- Side plate of the frame that carries a net launcher under a drone's nose. One plate each side, 400 a year.
- Datum: z 0 at the hull's underside; y runs aft from the aircraft's origin.
- Top: it lies against a 10 mm square bar under the hull, y -286 to -150, with M3 threads at z -5, y -268, -250, -178 and -160.
- Bottom: two cross bars end against it, with M3 threads at z -91, y -274 and -199. A front plate closes the frame at y -286.
- Launcher dock, on the outside: M4 inserts at (y, z) (-276,-73), (-259,-90), (-221,-90) and (-221,-75).
- Load: a shot kicks up to 1,450 N aft, along a line at z -145.
- Rain and handling knocks.

The kick acts 140 mm below the top screws, so the plate must carry about 200 N·m up to the hull in its own plane. A flat sheet is the right form for that: 3 mm phenolic laminate, routed in one pass.

The top edge uses the bar's whole length, because a longer screw row lowers the force on each screw. Even so, the outer M3 could see about 1.35 kN if friction and the other plates gave no help. That is 150 MPa of bearing in the laminate, close to what it stands, so this joint is the first to prove with test shots.

Below, the plate reaches z -102, past both cross bars, and its rear edge slopes up to the bar's end. Two windows take out weight and leave a diagonal about 16 mm wide, from the dock up toward the rear screws, at 39° to the push. If it took the whole kick, it would carry 1.87 kN and see 39 MPa. But the kick squeezes it, so buckling is its limit: a strip 16 mm wide, 3 mm thick and about 60 mm long, with a stiffness of 7 GPa, buckles at 0.7 kN with hinged ends and at 2.8 kN with clamped ones. The sheet round it holds its ends somewhere between the two, so watch it for bowing in the test shots too. If it bows, leave out the rear window, which saves only 3 g. The windows' corners are rounded, so that they don't start cracks.

The part in OpenSCAD (millimetres):

```openscad
// Frame side, lying flat: x here is the brief's y, and y here is the brief's z.

$fn = 96;

eps = 0.01;

CLEAR_M3 = 3.4;
CLEAR_M4 = 4.5;
PLATE = 3;
BAR = 10;
FRAME_FRONT = -286;
FRAME_REAR = -150;
FRAME_Z = -102;
FRAME_SIDE_SQUARE = [[FRAME_REAR, 0], [FRAME_FRONT, 0], [FRAME_FRONT, FRAME_Z]];  // corners left sharp
FRAME_SIDE_ROUND = [[-182, FRAME_Z], [FRAME_REAR, -12]];
FRAME_SIDE_CORNER = 4;
FRAME_SIDE_WINDOWS = [
    [[-186, -13], [-268, -13], [-268, -62], [-246, -62]],
    [[-178, -28], [-228, -68], [-192, -68]]
];
WINDOW_CORNER = 3.5;
FRAME_RAIL_SIDE = [-268, -250, -178, -160];
BEAM_Z = -91;
BEAM_YS = [-278, -203];
BEAM_END = 4;
GUN_Y = -283;
GUN_Z = -145;
DOCK_SCREWS = [[7, 72], [24, 55], [62, 55], [62, 70]];

FRAME_SIDE_HOLES = concat(
    [for (y = FRAME_RAIL_SIDE) [y, -BAR / 2]],
    [for (y = BEAM_YS) [y + BEAM_END, BEAM_Z]]
);
DOCK_HOLES = [for (p = DOCK_SCREWS) [GUN_Y + p[0], GUN_Z + p[1]]];

// A polygon with all its corners rounded.
module outline(points, corner) {
    offset(r = corner)
        offset(delta = -corner)
            polygon(points);
}

module frame_outline() {
    hull() {
        outline(concat(FRAME_SIDE_SQUARE, FRAME_SIDE_ROUND), FRAME_SIDE_CORNER);
        polygon(FRAME_SIDE_SQUARE);
    }
}

module holes(mouths, d, depth) {
    for (p = mouths)
        translate([p[0], p[1], -eps])
            cylinder(d = d, h = depth + 2 * eps);
}

// A routed plate, lying flat.
difference() {
    linear_extrude(PLATE)
        frame_outline();

    for (window = FRAME_SIDE_WINDOWS)
        translate([0, 0, -eps])
            linear_extrude(PLATE + 2 * eps)
                outline(window, WINDOW_CORNER);

    holes(FRAME_SIDE_HOLES, CLEAR_M3, PLATE);
    holes(DOCK_HOLES, CLEAR_M4, PLATE);
}
```
